Back of the shallow recess behind the sweeper's right service flap. 100 a year.

Datum: the flap lock's axis on the plate's face; rearward and down are positive.
- Aluminium frame tube: front face at 74.3 rearward; it supports the plate.
- Recess wall: 11 thick, glued on, its inside at −82.5 and ±87.
- Flap hinge: three M4 screws through the wall at −88, heights −40, 0 and 40, with no access behind.
- Charge socket: 42 neck at (0, 40). Isolator and reset button: 22 necks at (0, −40) and (42, −40).
- Drain tube: 12.7, at (30, 80.65).
- Lock: a 6 mm shaft with a cross pin 12 long and 3 thick, which turns behind the plate. It swings in about the hinge axis, 76.5 ahead and 23.4 further out than the pin.
- Cap behind the lock: 25 outside, 21.2 inside, centred at (1, 0) and glued to the plate's back. It keeps rain off the electrics behind.

The nose's seal passes close to the upper front corner: it is 107 ahead of the datum at the lock's height, and leans 11° rearward as it rises. Rain gets in.

The plate is welded to an aluminium tube, so it is 5052 sheet, 3 mm thick, laser-cut. Its outline follows the outside of the recess wall, 168 × 196 mm, with a straight rear edge for the weld. The upper front corner is rounded by 42 mm to clear the nose's seal, by about 2 mm; the lower one has room to spare and only matches it.

Each neck gets half a millimetre of play: 42.5 mm for the socket, 22.5 mm for isolator and button. The drain's hole is 12.8 mm, close enough to weld.

The lock needs more than a round hole. While the pin travels the 6 mm that clear it of the plate, the flap's arc carries it about 1.6 mm rearward. So the slot is 7 × 21 mm and sits 1 mm behind the axis. Turned by 90°, the pin catches behind its edges. The cap's 21.2 mm bore just covers the slot's length, so the rain stays in the recess.

The hinge screws can't be reached from behind, so they go into M4 clinch nuts. Their holes leave only 2.8 mm to the front edge; I want a pull test there.

The model, in build123d:

```python
"""Right socket plate."""

import functools
from math import atan2, cos, degrees, dist, pi, radians, sin, tan
from build123d import *

SHEET = 3.04
CLINCH_HOLE = {4: 5.4, 5: 6.4, 6: 8.7}
BOTH = (-1, 1)
GAP = 3
FLAP = (-1168, -1020, 998, 1160, 15)
FLAP_LOCK = (-1090, 1080)
SOCKET_PITCH = 80
SOCKET_NECK = 42
RESET_OFFSET = 42
LEAF_HOLES = (-11.5, 14)
LEAF_PITCH = 40
RECESS_FRONT = -82.5
RECESS_HALF = 87
RECESS_WALL = 11
SPOUT_Y = -1060
PANEL_HOLE = 22.5
HOOP_Y = (-1003, -220, 220, 530)
TUBE = 25.4
SLEEVE = (12.7, 1.5)


def polar(r, angle, centre=(0, 0)):
    return centre[0] + r * cos(radians(angle)), centre[1] + r * sin(radians(angle))


def grid(us, vs):
    return [(u, v) for u in us for v in vs]


def turns(corners, closed):
    """Each corner with its heading in and its turn, left positive."""
    for k, here in enumerate(corners):
        before, after = corners[k - 1], corners[(k + 1) % len(corners)]
        come, go = (atan2(b[1] - a[1], b[0] - a[0]) for a, b in ((before, here), (here, after)))
        if not closed and k in (0, len(corners) - 1):
            come = go = come if k else go
        yield here, come, (go - come + pi) % (2 * pi) - pi


def inset(corners, by, closed=True):
    """A line of (u, v, radius) corners moved to its left; the radii keep their centres."""
    moved = []
    for (u, v, *r), come, turn in turns(corners, closed):
        place = polar(by / cos(turn / 2), degrees(come + turn / 2) + 90, (u, v))
        moved.append((*place, *(radius - by * (1 if turn > 0 else -1) for radius in r)))
    return moved


def outline(plane, corners):
    """Sketch of a polygon; a third number rounds its corner."""
    legs = []
    for (u, v, *r), come, turn in turns(corners, True):
        reach = r[0] * tan(abs(turn) / 2) if r else 0
        legs.append((polar(-reach, degrees(come), (u, v)), polar(reach, degrees(come + turn), (u, v)), come))
    edges = []
    for (start, end, come), (after, _, _) in zip(legs, legs[1:] + legs[:1]):
        if dist(start, end) > 1e-6:
            edges.append(Edge.make_tangent_arc(start, (cos(come), sin(come)), end))
        if dist(end, after) > 1e-6:
            edges.append(Edge.make_line(end, after))
    face = plane * Face(Wire(edges))
    return face if face.normal_at().dot(plane.z_dir) > 0 else -face


def pad(plane, corners, depth, mode=Mode.ADD):
    """Extrudes a polygon from the plane."""
    extrude(outline(plane, corners), depth, mode=mode)


def bosses(plane, spots, d, depth, mode=Mode.ADD):
    """Extrudes circles from the plane."""
    with BuildSketch(plane) as circles:
        with Locations(*spots):
            Circle(d / 2)
    extrude(circles.sketch, depth, dir=plane.z_dir, mode=mode)


def holes(plane, spots, d, depth):
    bosses(plane, spots, d, depth, Mode.SUBTRACT)


def slots(plane, spots, d, travel, angle, depth):
    with BuildSketch(plane) as ways:
        with Locations(*spots):
            SlotCenterToCenter(travel, d, rotation=angle)
    extrude(ways.sketch, depth, dir=plane.z_dir, mode=Mode.SUBTRACT)


LOCK_SLOT = (1, 0)
BASE_SCREWS, LEAF_SCREWS = (grid([x], (-LEAF_PITCH, 0, LEAF_PITCH)) for x in LEAF_HOLES)
RECESS_REAR, RECESS_SCREWS = HOOP_Y[0] - TUBE / 2 - FLAP_LOCK[0], [(x + FLAP[0] + GAP / 2 - FLAP_LOCK[0], y) for x, y in BASE_SCREWS]
RECESS_LINE = [(RECESS_REAR, -RECESS_HALF), (RECESS_FRONT, -RECESS_HALF, 19), (RECESS_FRONT, RECESS_HALF, 19), (RECESS_REAR, RECESS_HALF)]
RECESS_OUTSIDE = [(x, y, *[42] * len(r)) for x, y, *r in inset(RECESS_LINE, RECESS_WALL, False)]  # its corners clear the nose's seal
SWITCH_SPOTS, SPOUT_SPOTS = grid((0, RESET_OFFSET), [-SOCKET_PITCH / 2]), {k: (SPOUT_Y - FLAP_LOCK[0], k * (SLEEVE[0] / 2 - RECESS_HALF)) for k in BOTH}


@functools.cache
def make_socket_plate(k):
    """The back of the recess behind a flap: the filler alone on the left, the electrics on the right; x runs rearward to the frame's tube, y down on the right and up on the left, and z outward from the plate's back."""
    with BuildPart() as plate:
        pad(Plane.XY, RECESS_OUTSIDE, SHEET)
        slots(Plane.XY, [LOCK_SLOT], 7, 14, 0, SHEET)  # the lock's cross pin passes, then turns
        holes(Plane.XY, [(0, SOCKET_PITCH / 2)], SOCKET_NECK + 0.5, SHEET)
        holes(Plane.XY, [SPOUT_SPOTS[k]], SLEEVE[0] + 0.1, SHEET)
        holes(Plane.XY, RECESS_SCREWS, CLINCH_HOLE[4], SHEET)
        if k < 0:
            holes(Plane.XY, SWITCH_SPOTS, PANEL_HOLE, SHEET)
    return plate.part


result = make_socket_plate(-1)
```
